- Holds lamp, sensor board and code disc of an optical encoder in line, near 90 °C. Datum: its seat on the motor's rear bracket, positive to the rear.
- Seat: bore 48, 2.1 deep, two M2 screws at radius 21.3, 0° and 180°. The encoder must turn 4° each way for trim.
- Board 45 across, 1.6 thick, front face at 10.1. Notches 6 wide in its edge, at 0° and 180°, let a driver reach the M2 screws. Screws 2.2 at radius 19.6, at 30°, 150° and 270°; locating holes 1.4 at radius 17.95, at 220° and 320°.
- Sensor, 5 square and 0.9 high, under the board at radius 14.5, 90°. Lamp opposite it: can 4.7, rim 5.4; its legs, 2.54 apart, rise at radius 20.5 into a socket under the board, 5.1 wide, 2.5 deep and 4.2 high.
- Glass disc 33 across turns at 7.94 to 8.70. A feeler must reach its gap to the sensor.
- Its hub, 12 across, turns from 2.54 rearward and must not drop through when off the motor. The motor's shaft, 8 across at the seat, turns in the carrier's bore.
- 100,000 a year.

Lamp and sensor must stay in line when hot, so one moulding in PPS with 40% glass holds both. The base is 47.8 across and 1.8 thick, and turns in the bracket's bore with 0.1 mm a side. Two curved slots give the 4° of trim.

A 1.5 mm wall round the disc, R17.2 inside, carries the board at 10.1. Three bosses take its screws and two pegs place it. Over the sensor the wall is open, 14 wide and 2.1 deep, which clears the solder joints and lets the feeler in. The lamp's socket hangs before the middle of this opening, 0.46 mm clear of the wall, and leaves 4.5 mm on each side. So the feeler must be a strip 4 wide at most, put in aslant past the socket.

The lamp sits in a tower from below. The tower ends at 6.9, 1.0 mm short of the disc, and a channel underneath leads the legs outward. The bore of 10 stops the 12 mm hub and clears the 8 mm shaft by 1 mm a side.

All features draw along one axis. The gate lies on a flat cut 0.8 into the rim, so its stump cannot touch the bracket.

CAD program (CadQuery, mm):

```python
"""Encoder carrier."""

import math
import cadquery as cq

DRAFT = 1
BOARD_T = 1.6
STEP_CHAMFER = 0.3
CARRIER_SCREW_R = 21.3
CARRIER_D, CARRIER_BASE, CARRIER_BORE, CARRIER_H = 47.8, 1.8, 10, 10.1
GATE_FLAT = CARRIER_D / 2 - 0.8  # a flat on the rim keeps the gate's vestige, 0.5 at most, off the bracket's bore
CARRIER_WALL_R, CARRIER_WALL, TRIM_ANGLE = 17.2, 1.5, 4
GAUGE_W, GAUGE_DEPTH = 14, 2.1  # the wall is open round the sensor and its solder joints, and lets a feeler in
BOARD_SCREW_R = 19.6
BOARD_SCREW_FIRST = 30
BOARD_BOSS = 4.8
BOARD_PILOT = 1.75
PEG_D = 1.3
PEG_R = 17.95
PEG_ANGLES = (220, 320)
TRACK_R = 14.5
LAMP_D = 4.7
LAMP_RIM = 5.4
LAMP_SEAT = 2.5
TOWER_D = 7.8
TOWER_H = 6.9
LAMP_LEG_R = 20.5
LAMP_LEG_PITCH = 2.54


def polar(radius, degrees):
    return radius * math.cos(math.radians(degrees)), radius * math.sin(math.radians(degrees))


def lean(height, degrees=DRAFT):
    """How far a drafted wall moves over its height."""
    return height * math.tan(math.radians(degrees))


BOARD_SCREWS = [polar(BOARD_SCREW_R, BOARD_SCREW_FIRST + 120 * k) for k in range(3)]
PEGS = [polar(PEG_R, angle) for angle in PEG_ANGLES]


def level(z):
    """A horizontal workplane at height z."""
    return cq.Workplane("XY", origin=(0, 0, z))


def section(points):
    """The half section of a round piece, from (radius, z) points; a third number rounds that corner."""
    corners = [p[:2] for p in points]
    sketch = cq.Sketch().polygon(corners + corners[:1])
    for u, v, *radius in points:
        if radius:
            sketch = sketch.vertices(cq.selectors.NearestToPointSelector((u, v, 0))).fillet(radius[0]).reset()
    return sketch


def carrier_underside():
    """Seat of the lamp, and the channel in which its legs run out."""
    length = LAMP_LEG_R - TRACK_R + 1.2
    seat = level(0).center(0, TRACK_R).circle(LAMP_RIM / 2 + 0.2).extrude(LAMP_SEAT, taper=DRAFT)
    channel = (
        level(0).center(0, TRACK_R + length / 2)
        .rect(LAMP_LEG_PITCH + 1.4, length)
        .extrude(LAMP_SEAT, taper=DRAFT)
    )
    return seat.union(channel)


inner, outer, tall = CARRIER_WALL_R, CARRIER_WALL_R + CARRIER_WALL, CARRIER_H - CARRIER_BASE
carrier = (
    cq.Workplane("XZ")
    .placeSketch(section([
        (CARRIER_BORE / 2, 0), (CARRIER_D / 2 - STEP_CHAMFER, 0), (CARRIER_D / 2, STEP_CHAMFER), (CARRIER_D / 2, CARRIER_BASE),
        (outer + lean(tall), CARRIER_BASE, 0.4), (outer, CARRIER_H), (inner, CARRIER_H), (inner - lean(tall), CARRIER_BASE, 0.5), (CARRIER_BORE / 2, CARRIER_BASE),
    ]))
    .revolve(360, (0, 0, 0), (0, 1, 0))
)
carrier = carrier.cut(
    cq.Workplane("XY")
    .box(CARRIER_D, CARRIER_D, 3 * CARRIER_H)
    .translate((0, -GATE_FLAT - CARRIER_D / 2, 0))
)
carrier = carrier.cut(
    level(CARRIER_H - GAUGE_DEPTH)
    .center(0, CARRIER_D / 4)
    .rect(GAUGE_W, CARRIER_D / 2)
    .extrude(GAUGE_DEPTH, taper=-2 * DRAFT)
)
carrier = carrier.union(
    level(CARRIER_BASE).pushPoints(BOARD_SCREWS).circle(BOARD_BOSS / 2 + lean(tall)).extrude(tall, taper=DRAFT)
)
carrier = carrier.union(
    level(CARRIER_BASE).center(0, TRACK_R).circle(TOWER_D / 2).extrude(TOWER_H - CARRIER_BASE, taper=DRAFT)
)
carrier = carrier.union(level(CARRIER_H).pushPoints(PEGS).circle(PEG_D / 2).extrude(BOARD_T))
carrier = carrier.faces(">Z").edges().chamfer(STEP_CHAMFER)
carrier = carrier.cut(
    level(CARRIER_H).pushPoints(BOARD_SCREWS).circle(BOARD_PILOT / 2 + 0.03).extrude(-6, taper=0.5)
)
carrier = carrier.cut(
    level(TOWER_H).center(0, TRACK_R).circle(LAMP_D / 2 + 0.07).extrude(LAMP_SEAT - TOWER_H, taper=0.5)
)
carrier = carrier.cut(carrier_underside())

# the hub sets the pole signals roughly; these slots trim them to the back EMF
near, far = CARRIER_SCREW_R - 2.2 / 2, CARRIER_SCREW_R + 2.2 / 2
for middle in (0, 180):
    first, last = middle - TRIM_ANGLE, middle + TRIM_ANGLE
    carrier = carrier.cut(
        level(0)
        .moveTo(*polar(far, first))
        .threePointArc(polar(far, middle), polar(far, last))
        .tangentArcPoint(polar(near, last), relative=False)
        .threePointArc(polar(near, middle), polar(near, first))
        .tangentArcPoint(polar(far, first), relative=False)
        .close()
        .extrude(CARRIER_BASE)
    )

result = carrier
```
